- Soft cover for a steel handhold that users grip with bare, sweaty hands.
- The handhold is a coated tube, 28 mm across. Datum: the axis of the 32 mm bar that it is welded to, measured along the handhold's centreline.
- It runs straight to 170 mm, bends 64° at a 70 mm radius, then runs straight to its open end at 345 mm.
- It meets the bar 26° off square, with a weld all round the joint that must stay uncovered.
- A plug with a 30 mm head closes the open end after the cover is on.
- The cover must not creep or turn under a 400 N pull, and must be replaceable.
- 2,000 a year.

Grip without glue comes from stretch. The cover is foam tube with a 27 mm bore on the 28 mm handhold, so it clings all round and can still be pulled off for a new one. A test must show that it holds against 400 N. The wall is 3.5 mm and the outside about 34 mm: soft to hold, yet easy to close a hand around.

It is cut straight from extruded tube, about 311 mm long. No mould is needed, because the foam takes the 70 mm bend as it is slid on from the open end, after the steel has been coated.

It starts 34 mm from the bar's axis. Since the handhold leans, the joint reaches about 25 mm along its tighter side, so this leaves the weld clear. The other end finishes flush with the tube, where the plug's 30 mm head covers the steel edge and overlaps the foam slightly.

CAD program (FreeCAD, mm):

```python
"""Inner foam right."""

import math

import FreeCAD as App
import Part
from FreeCAD import Vector

BAR_BEND = 70
FOAM = 3
FOAM_WALL = 3.5
BAR_PATH = [Vector(0, -130, 0), Vector(-112, 165, 270), Vector(110, 487, 202), Vector(141, 535, 45)]
INNER_D, INNER_FROM_TIP, INNER_PATH = 28, 28, [Vector(23, 347, 92), Vector(-59, 338, 206)]


def toward(a, b, length):
    return a + (b - a).normalize() * length


def inner_plane():
    """At the root of the inner grip, z along the handlebar's top."""
    corner, tip = BAR_PATH[2:]
    root, along = toward(tip, corner, INNER_FROM_TIP), (tip - corner).normalize()
    away = INNER_PATH[0] - root
    x_dir = away - along * away.dot(along)
    return App.Placement(root, App.Rotation(x_dir, along.cross(x_dir), along, "ZXY"))


def inner_path():
    to_local = inner_plane().inverse()
    return [Vector(), *(to_local.multVec(p) for p in INNER_PATH)]


def shortened(path, start, end):
    return [toward(path[0], path[1], start), *path[1:-1], toward(path[-1], path[-2], end)]


def rounded(path, radius):
    """A path of two straights, joined by a tangent arc."""
    start, corner, end = path
    half_angle = (corner - start).getAngle(end - corner) / 2
    setback = radius * math.tan(half_angle)
    bend_start, bend_end = toward(corner, start, setback), toward(corner, end, setback)
    bend_middle = toward(corner, (bend_start + bend_end) * 0.5, radius / math.cos(half_angle) - radius)
    return Part.Wire(
        [
            Part.LineSegment(start, bend_start).toShape(),
            Part.Arc(bend_start, bend_middle, bend_end).toShape(),
            Part.LineSegment(bend_end, end).toShape(),
        ]
    )


def rod(path, bend_radius, radius):
    """A round rod along a rounded path."""
    profile = Part.Wire(Part.makeCircle(radius, path[0], path[1] - path[0]))
    return rounded(path, bend_radius).makePipeShell([profile], True, False)


path = shortened(inner_path(), 34, 0)
radius = BAR_BEND
outer_d = INNER_D + 2 * FOAM

result = rod(path, radius, outer_d / 2).cut(rod(path, radius, outer_d / 2 - FOAM_WALL))
Part.show(result)
```
